Eleven steel plates in a circuit breaker split and cool the arc of a short circuit. This part holds them apart along one side; an identical one holds the other. The datum is the middle of the stack.

- Plates: 1 mm thick at 1.95 mm pitch. Their side edges are 6.1 mm from the stack's middle plane.
- Each plate has a tab on that edge, 4 mm wide and 1.5 mm long.
- The breaker's wall is 7.7 mm from the middle plane.
- A low frame on the wall locates this part. It is 23.1 × 7.2 mm inside, with a 3 mm gap in the middle of each long side.
- The plates must not touch each other when the arc throws them about.
- Hot gas for some milliseconds; must not keep burning.
- 1,000,000 a year.

The plates need an insulating comb that keeps its pitch, so I mould a slotted strip in flame-retardant, glass-filled PA6. At a million a year a mould is the cheap way to get eleven accurate slots at once.

The strip is 22.9 × 7 mm, 0.1 mm clear of the frame all round. It is 1.5 mm thick, so the tabs end flush and 0.1 mm remains to the wall.

Each slot goes right through and is 1.04 mm wide, which holds a 1 mm tab almost without play and leaves a 0.91 mm bar between plates. The slots are 4.6 mm long for 4 mm tabs, so their 0.3 mm corner radii stay clear of the steel. About 1.2 mm of material closes the strip all round.

Blades in one mould half form the slots, and the outer edges have 0.6° of draft. The gate is on a long edge, where its stub falls in the frame's gap.

The part in CadQuery (millimetres):

```python
"""Chute cheek. X runs along the stack from its middle; Z = 0 is the strip's larger face, not the stack's middle plane."""

import cadquery as cq

WALL = 1.2
DRAFT = 0.6
PLATES = 11
PLATE_T = 1
PLATE_PITCH = 1.95
PLATE_TAB = 4
CHEEK_W = 7
CHEEK_T = 1.5
CHEEK_SLOT_R = 0.3

cheek_length = (PLATES - 1) * PLATE_PITCH + PLATE_T + 2 * WALL

slots = (
    cq.Workplane("XY")
    .rarray(PLATE_PITCH, 1, PLATES, 1)
    .rect(PLATE_T + 0.04, PLATE_TAB + 2 * CHEEK_SLOT_R)
    .extrude(CHEEK_T)
    .edges("|Z")
    .fillet(CHEEK_SLOT_R)
)

cheek = (
    cq.Workplane("XY")
    .rect(cheek_length, CHEEK_W)
    .extrude(CHEEK_T, taper=DRAFT)
    .cut(slots)
)

result = cheek
```
